This floor is both frame and ballast of a bench tube shaker. The rest weighs 14.3 kg; 92 N of unbalanced side force turns at 2,500 rpm, and the machine must not walk. From its centre, x right, y rear, in mm, it takes:
feet, M6 studs: (±165, −100), (±185, 90);
four 40 mm pillars: (±105, ±74), each tapped M5 at three points on 14.5 radius, one rearward;
posts, tapped M10: (±168, 0);
drive, M6 screws: (±22, 50), (±38, −72);
supply, tapped M3: (88 ± 35, ±27.5);
its cover, M4 screws: (70, −61.5), (139, ±61.5);
driver board, M3 studs: (−103 ± 41, ±36);
housing, M4 nuts: (0 and ±140, ±106);
earth leads, M4 screws: (72, 88), (165, 88).
Pillars and posts are aligned before tightening. Spills run down the pillars. Stay within the housing's 404 × 234 mm foot. 600 a year.

Weight is half the job, so I use mild steel plate, 400 × 230 × 8 mm: 0.4 × 0.23 × 0.008 × 7,850 = 5.8 kg, or 5.7 kg with its holes. The feet then carry 20 kg, 196 N, and 92 N of side force needs a friction of 0.47, which is to be tested. A 3 mm sheet would leave 161 N and need 0.57.

Eight millimetres also give an M6 thread more than seven turns, so feet and drive need no nuts. The pillar holes are 5.5 mm for M5 and the post holes 11 mm for M10, which lets them shift by 0.25 and 0.5 mm before they are tightened. The housing's screws are countersunk from below. Four 8 mm drains at (±130, ±82) lie 2 mm from the pillars, where the liquid arrives.

The outline is laser-cut, the small holes are drilled and tapped in a jig, and the edges are broken 0.5 mm. Powder coating protects the steel from spills; threads are masked, and so is a 12 mm circle on the top face round each of the two earth screws, because a coat under the terminals would insulate them.

The part in FreeCAD (millimetres):

```python
"""Base."""

import FreeCAD as App
import Part
from FreeCAD import Vector
from math import cos, radians, sin

CLEAR = {3: 3.4, 4: 4.5, 5: 5.5, 6: 6.6, 10: 11}  # clearance holes by thread
SINK = {4: 9, 5: 11.2, 6: 13.4}  # countersinks for ISO 10642
EDGE = 0.5  # broken edge of the outline, post holes and drains


def corners(x, y):
    return [(x, y), (-x, y), (-x, -y), (x, -y)]


def ring(r, count, start=0):
    return [(r * cos(a := radians(start + 360 * k / count)), r * sin(a)) for k in range(count)]


def around(centres, spots):
    return [(cx + x, cy + y) for cx, cy in centres for x, y in spots]


def sides(x, y=0):
    return [(-x, y), (x, y)]


FEET = sides(165, -100) + sides(185, 90)
BASE_L, BASE_W, BASE_T = 400, 230, 8
TAP_MOUTH = 0.3  # chamfer where a thread comes out underneath
DRAIN_D, DRAINS = 8, corners(130, 82)  # for spills that run down the pillars
LIP_SCREWS = [(x, y) for y in (106, -106) for x in (-140, 0, 140)]
IDLERS = corners(105, 74)
PILLAR_SCREWS = ring(14.5, 3, 90)
SPACERS = sides(22, 50) + sides(38, -72)
POSTS = sides(168)
SUPPLY_AT = (88, 0)
SUPPLY_SCREWS = corners(35, 27.5)
COVER_AT = (92, 0)
COVER_SCREWS = [(-22, -61.5), (47, -61.5), (47, 61.5)]
DRIVER_AT = (-103, 0)
DRIVER_POSTS = corners(41, 36)
EARTHS = [(72, 88), (165, 88)]  # on the base: for the mains and for the tray's lead


def drilled(spots, d):
    return [Part.makeCylinder(d / 2, BASE_T + 2, Vector(x, y, -1)) for x, y in spots]


def sunk(spots, d, sink_d):
    """Through holes with 90 degree countersinks in the underside."""
    r = sink_d / 2
    return [
        hole.fuse(Part.makeCone(r, 0, r, Vector(x, y, 0)))
        for hole, (x, y) in zip(drilled(spots, d), spots)
    ]


BASE_HOLES = {CLEAR[5]: around(IDLERS, PILLAR_SCREWS), CLEAR[3]: around([SUPPLY_AT], SUPPLY_SCREWS)}
BASE_TAPS = {6: FEET + SPACERS, 4: EARTHS + around([COVER_AT], COVER_SCREWS), 3: around([DRIVER_AT], DRIVER_POSTS)}

base = Part.makeBox(BASE_L, BASE_W, BASE_T, Vector(-BASE_L / 2, -BASE_W / 2, 0))
base = base.makeFillet(1.5, [e for e in base.Edges if e.BoundBox.ZLength > BASE_T / 2])
base = base.cut(drilled(POSTS, CLEAR[10]) + drilled(DRAINS, DRAIN_D))
base = base.makeChamfer(EDGE, [e for e in base.Edges if e.BoundBox.ZLength < 0.01])

holes = []
for d, spots in BASE_HOLES.items():
    holes += drilled(spots, d)
for d, spots in BASE_TAPS.items():
    holes += sunk(spots, d, d + 2 * TAP_MOUTH)
holes += sunk(LIP_SCREWS, CLEAR[4], SINK[4])

result = base.cut(holes)
Part.show(result)
```
